Every welding robot must carry its maker's name, type, serial number, year, mass and supply data where an inspector can read them.

- Place: a milled pad on the painted lower arm, 74 × 18 mm.
- Fixing points: two M4 threads, 7 mm deep, 58 mm apart on the pad's long centre line.
- The data must survive spatter, dust and wiping with solvent for the robot's life.
- It must stay on the arm through daily motion, yet be replaceable if damaged.
- 400 are needed a year, each with its own serial number.

The data must outlast paint and solvent, so the plate stays bare aluminium that can be engraved. A printed film would suffer from spatter.

It is laser-cut from 1.5 mm 5052 sheet, 72 × 16 mm with 3 mm corners. That leaves 1 mm of pad showing on every side, so no edge overhangs where a rag could catch it. Two 4.5 mm holes, 58 mm apart, match the threads. Between the screw heads, 51 mm of length stays free for text.

The thin sheet also suits the shallow threads. An M4 × 6 screw passes 1.5 mm of plate and still holds 4.5 mm in the casting, without reaching the end of the 7 mm thread. Screws let a damaged plate be changed, which rivets or glue would make harder.

The part in build123d (millimetres):

```python
"""Rating plate."""

import math
from collections import namedtuple
from build123d import *

FRONT, REAR, LEFT, RIGHT, UP, DOWN = (Vector(v) for v in ((1, 0, 0), (-1, 0, 0), (0, 1, 0), (0, -1, 0), (0, 0, 1), (0, 0, -1)))
PITCH = {3: 0.5, 4: 0.7, 5: 0.8, 6: 1, 8: 1.25, 10: 1.5, 12: 1.75}
TAP_DRILL = {3: 2.5, 4: 3.3, 5: 4.2, 6: 5, 8: 6.8, 10: 8.5, 12: 10.2}
CLEAR = {3: 3.4, 4: 4.5, 5: 5.5, 6: 6.6, 8: 9, 10: 11, 12: 13.5}
Holes = namedtuple("Holes", "points out d depth kind sunk through", defaults=("plain", None, False))


def facing(at, out):
    """The plane at a point that looks along out."""
    return Plane(Vector(at), x_dir=LEFT if abs(out.X) > 0.99 else FRONT - out * out.X, z_dir=out)


def chamfered(corners):
    """Corners (u, v, -c) become the two ends of a chamfer of c."""
    out = []
    for k, c in enumerate(corners):
        if len(c) > 2 and c[2] < 0:
            for other in (corners[k - 1], corners[(k + 1) % len(corners)]):
                share = -c[2] / math.dist(c[:2], other[:2])
                out.append((c[0] + (other[0] - c[0]) * share, c[1] + (other[1] - c[1]) * share))
        else:
            out.append(c)
    return out


def outline(corners):
    """A sketch through corners (u, v); a third number rounds a corner, or chamfers it if negative."""
    corners = chamfered(corners)
    if sum(a[0] * b[1] - b[0] * a[1] for a, b in zip(corners, [*corners[1:], corners[0]])) < 0:
        corners = corners[::-1]
    with BuildSketch() as sketch:
        Polygon(*[c[:2] for c in corners], align=None)
        for u, v, radius in (c for c in corners if len(c) > 2):
            fillet(sketch.vertices().sort_by_distance((u, v, 0))[0], radius)
    return sketch.sketch


def spin(profile, at=(0, 0, 0), out=UP, mode=Mode.ADD):
    """Revolves a profile of (radius, height) about the line through at."""
    plane = facing(at, out)
    revolve(Plane(plane.origin, x_dir=plane.x_dir, z_dir=-plane.y_dir) * outline(profile), Axis(plane.origin, out), mode=mode)


def drilled_depth(h):
    """A blind hole is drilled three pitches deeper than it is tapped, and 1 deeper than it is reamed."""
    return h.depth + (0 if h.through or h.kind == "plain" else 3 * PITCH[h.d] if h.kind == "tapped" else 1)


def drill_size(h):
    return TAP_DRILL[h.d] if h.kind == "tapped" else round(h.d - 0.2, 1) if h.kind == "reamed" else h.d


def holes(*features):
    for h in features:
        r, depth = h.d / 2, drilled_depth(h)
        core = drill_size(h) / 2 if depth > h.depth else r
        bottom = [(0, -depth - (0 if h.through else core * math.tan(math.radians(31)))), (core, -depth)] + [(core, -h.depth), (r, -h.depth)] * (core < r)
        mouth = [(r, 0)] if not h.sunk else [(r, -h.sunk[1]), (h.sunk[0] / 2, -h.sunk[1]), (h.sunk[0] / 2, 0)] if h.sunk[1] else [(r, r - h.sunk[0] / 2),
                (h.sunk[0] / 2, 0)]
        with BuildPart(mode=Mode.PRIVATE) as tool:
            spin([*bottom, *mouth, (0, 0)])
        add([facing(p, h.out) * tool.part for p in h.points], mode=Mode.SUBTRACT)


ZERO_Y = -115
TAG_PAD = (-20, 54, 194, 212)  # the arm's pad for the rating plate, its face at Y = ZERO_Y: X and Z, from and to
TAG_SCREWS = Holes([(x, ZERO_Y, (TAG_PAD[2] + TAG_PAD[3]) / 2) for x in (TAG_PAD[0] + 8, TAG_PAD[1] - 8)], LEFT, 4, 7, "tapped")


def rounds(points, d):
    with Locations(*[tuple(p)[:2] for p in points]):
        Circle(d / 2, mode=Mode.SUBTRACT)


def plate(sketch, thickness, *features):
    with BuildPart() as piece:
        extrude(sketch, thickness, dir=UP)
        holes(*features)
    return piece.part


TAG_T, TAG_MID = 1.5, Vector(TAG_SCREWS.points[0]) / 2 + Vector(TAG_SCREWS.points[1]) / 2


def tag_flat():
    with BuildSketch() as flat:
        RectangleRounded(TAG_PAD[1] - TAG_PAD[0] - 2, TAG_PAD[3] - TAG_PAD[2] - 2, 3)
        rounds([(x - TAG_MID.X, 0) for x, _, _ in TAG_SCREWS.points], CLEAR[4])
    return flat.sketch


result = plate(tag_flat(), TAG_T)
```
